This can holds the springs that support a robot's arm, and swings as the arm moves. Datum: its swing axis; x runs forward along the rod, in mm.

- Three nested springs push forward on its front end, together up to 61 kN. Outside/inside diameters: 308/244, 236/186 and 178/140. They bear at x 335, 330 and 325 and must stay centred.
- A piston of 310 mm moves behind them, back to x −132.
- Rod guide in the front end: 94 mm spigot, 84 mm body, 140 mm flange on x 372, four M8 on a 118 circle, O-ring of 100 bore.
- Rear cover at x −140: twelve M12 on a 346 circle, with gasket.
- Two needle bearings, 50 mm bore, 190 to 212 either side of the rod's line. It swings 31° in all.
- Sealed to IP67; lifted by crane when fitted.
- 400 a year.

The springs' push enters at the front floor and leaves through two trunnions, so I make can, floor and trunnions one ductile iron casting. A welded tube would put its seams exactly there.

The wall is 15 mm round a 320 mm bore. It sees only 61 kN / 15,800 mm² = 4 MPa, so sound casting sets it, not strength. The floor steps up inside each spring, by 5, 5 and 10 mm, at 241, 183 and about 135 mm diameter. The steps centre the springs without loose rings.

Each trunnion carries 30.5 kN about 11 mm from its root: 336 Nm / 12,270 mm³ = 27 MPa in a 50 mm journal. Broad cones lead the force into the wall.

The cover's screw circle lies almost on the can's outside, so a flange surrounds the rear and gives the threads metal. A cast eye on top, with a 14 mm hole, takes the crane's shackle. It is 14 mm thick, as a lifting shackle whose pin passes that hole opens only 17 to 19 mm, and would not go over an eye of 24 mm; a 1 t shackle, with 11 mm pin and 17 mm jaw, goes on. The hole's middle stands 17 mm off the can: at 12 mm the shackle's ends, some 23 mm across, would rub on it. At the full 1 t the iron over the hole sees 9,810 N / 210 mm² = 47 MPa in shear. Only the ends, the guide's bore and the journals are milled; the spring room stays as cast.

The model, in CadQuery:

```python
"""Balancer housing."""

import math
import cadquery as cq

X, Y, Z, O = cq.Vector(1, 0, 0), cq.Vector(0, 1, 0), cq.Vector(0, 0, 1), cq.Vector(0, 0, 0)
PITCH = {3: 0.5, 4: 0.7, 5: 0.8, 6: 1, 8: 1.25, 10: 1.5, 12: 1.75, 16: 2, 20: 2.5, 24: 3}  # ISO 261
POINT = 0.3  # length of a drill's point, in diameters

STOCK = 3  # machining stock on castings
SKIM = STOCK + 1  # height of a facing cut
SNUG = 0.02
CORD = 3
GROOVE = 2.4
EAR_BEARING_BORE = 50
EAR_IN = 190
CAN_REAR, CAN_FRONT, SPRING_FLOOR, SPRING_STEP, CAN_BOSS = -140, 372, 335, 5, 186
CAN = [(0, CAN_REAR - STOCK), (175, CAN_REAR - STOCK), (175, 352, 16), (112, CAN_FRONT - 2, 20), (76, CAN_FRONT - 2), (74, CAN_FRONT + STOCK), (0, CAN_FRONT + STOCK)]
CAN_ROOM = [(0, -150), (160, -150), (160, SPRING_FLOOR, 6), (120.5, SPRING_FLOOR), (119, SPRING_FLOOR - SPRING_STEP), (91.5, SPRING_FLOOR - SPRING_STEP), (90, SPRING_FLOOR - 2 * SPRING_STEP),
            (68, SPRING_FLOOR - 2 * SPRING_STEP), (67, 315, 3), (44, 315), (44, 390), (0, 390)]  # a step centres each spring
CAN_FLANGE = [(-90, -207, 120), (90, -207, 120), (196, -70, 150), (186, 105, 150), (80, 184, 120), (-80, 184, 120), (-186, 105, 150), (-196, -70, 150)]  # (y, z)
CAN_FLANGE_THICK = 58
CAN_BOLTS = (346, [a + b for a in (45, 135, 225, 315) for b in (-16, 0, 16)])
GUIDE_BOLTS = (118, [45, 135, 225, 315])
CAN_LUG = [(85, 168), (155, 168), (142, 207, 10), (98, 207, 10)]
TRUNNION_END = EAR_IN + 21
GUIDE_SEAT = 94


def outline(plane, corners):
    """A closed wire from corners (u, v) or (u, v, radius)."""
    points, bends = [cq.Vector(*c[:2]) for c in corners], []
    for k, (p, corner) in enumerate(zip(points, corners)):
        r = corner[2] if len(corner) > 2 else 0
        if not r:
            bends.append([p])
            continue
        back, ahead = (points[k - 1] - p).normalized(), (points[(k + 1) % len(points)] - p).normalized()
        half = back.getAngle(ahead) / 2
        bends.append([p + back * (r / math.tan(half)), p + (back + ahead).normalized() * (r / math.sin(half) - r), p + ahead * (r / math.tan(half))])
    last = bends[0][0]
    wire = cq.Workplane(plane).moveTo(last.x, last.y)
    for bend in bends:
        if (bend[0] - last).Length > 1e-6:
            wire = wire.lineTo(bend[0].x, bend[0].y)
        if len(bend) > 1:
            wire = wire.threePointArc((bend[1].x, bend[1].y), (bend[2].x, bend[2].y))
        last = bend[-1]
    return wire.close()


def spun(profile, way, at=O):
    """Revolves a (radius, height) profile about way, which is square to Z."""
    radial = Z * -1
    return outline(cq.Plane(at, radial, radial.cross(way)), profile).revolve(360, (0, 0), (0, 1))


def tapped(way, at, d):
    """The room of a tapped hole, two diameters deep, with its drill's point."""
    drill, depth = round(d - PITCH[d] + 0.01, 1), 2 * d
    bottom = depth + 2.5 * PITCH[d]
    return spun([(0, -bottom - POINT * drill), (drill / 2, -bottom), (drill / 2, -depth), (d / 2, -depth), (d / 2, 0.5), (0, 0.5)], way, at)


def balancer_housing_casting():
    flange = (
        outline(cq.Plane.named("YZ", (CAN_REAR - STOCK, 0, 0)), CAN_FLANGE)
        .extrude(CAN_FLANGE_THICK + STOCK)
        .faces(">X").edges().fillet(7)
    )
    # goes into the 17 mm jaw of a 1 t shackle
    lug = (
        outline(cq.Plane.named("XZ", (0, 7, 0)), CAN_LUG)
        .extrude(14)
        .faces("<Y").edges().fillet(4)
        .faces(">Y").edges().fillet(4)
    )
    casting = (
        spun(CAN, X)
        .union(flange)
        .union(lug)
        .edges(cq.selectors.BoxSelector((80, -10, 173), (160, 10, 177))).fillet(4)
        .cut(cq.Workplane("XZ", origin=(120, 20, 192)).circle(7).extrude(40))
    )
    for s in (-1, 1):
        trunnion = spun([(0, 150), (58, 150), (44, CAN_BOSS, 4), (29, CAN_BOSS), (27.5, TRUNNION_END), (0, TRUNNION_END)], Y * s)
        casting = (
            casting.union(trunnion)
            .edges(cq.selectors.BoxSelector((-60, s * 160, -60), (60, s * 180, 60)))
            .filter(lambda e: e.geomType() not in ("LINE", "CIRCLE"))
            .fillet(8)
        )
    return casting.cut(spun(CAN_ROOM, X))


housing = balancer_housing_casting()

# rear and front faces
housing = housing.cut(cq.Workplane("YZ", origin=(CAN_REAR - SKIM, 0, 0)).circle(450 / 2).extrude(SKIM))
housing = housing.cut(cq.Workplane("YZ", origin=(CAN_FRONT, 0, 0)).circle(170 / 2).extrude(SKIM))

# guide bore, with a lead at its mouth
r = GUIDE_SEAT / 2
housing = housing.cut(spun([(0, 321), (r, 321), (r, CAN_FRONT - 1), (r + 1.5, CAN_FRONT + 0.5), (0, CAN_FRONT + 0.5)], X))

# the groove of an O-ring in the front face
housing = housing.cut(
    cq.Workplane("YZ", origin=(CAN_FRONT - GROOVE, 0, 0))
    .circle((100 + 2 * CORD + 1) / 2)
    .circle((100 - 1) / 2)
    .extrude(GROOVE + 0.5)
)

# trunnions
r = (EAR_BEARING_BORE + SNUG) / 2
for way in (Y * -1, Y):
    housing = housing.cut(spun([(r, EAR_IN), (50, EAR_IN), (50, TRUNNION_END + 0.5), (r - 1.5, TRUNNION_END + 0.5), (r, TRUNNION_END - 1)], way))

# cover screws and guide screws
for way, x, (pcd, angles), d in ((X * -1, CAN_REAR, CAN_BOLTS, 12), (X, CAN_FRONT, GUIDE_BOLTS, 8)):
    screw = tapped(way, cq.Vector(x, pcd / 2, 0), d)
    for angle in angles:
        housing = housing.cut(screw.rotate((0, 0, 0), (1, 0, 0), angle))

result = housing
```
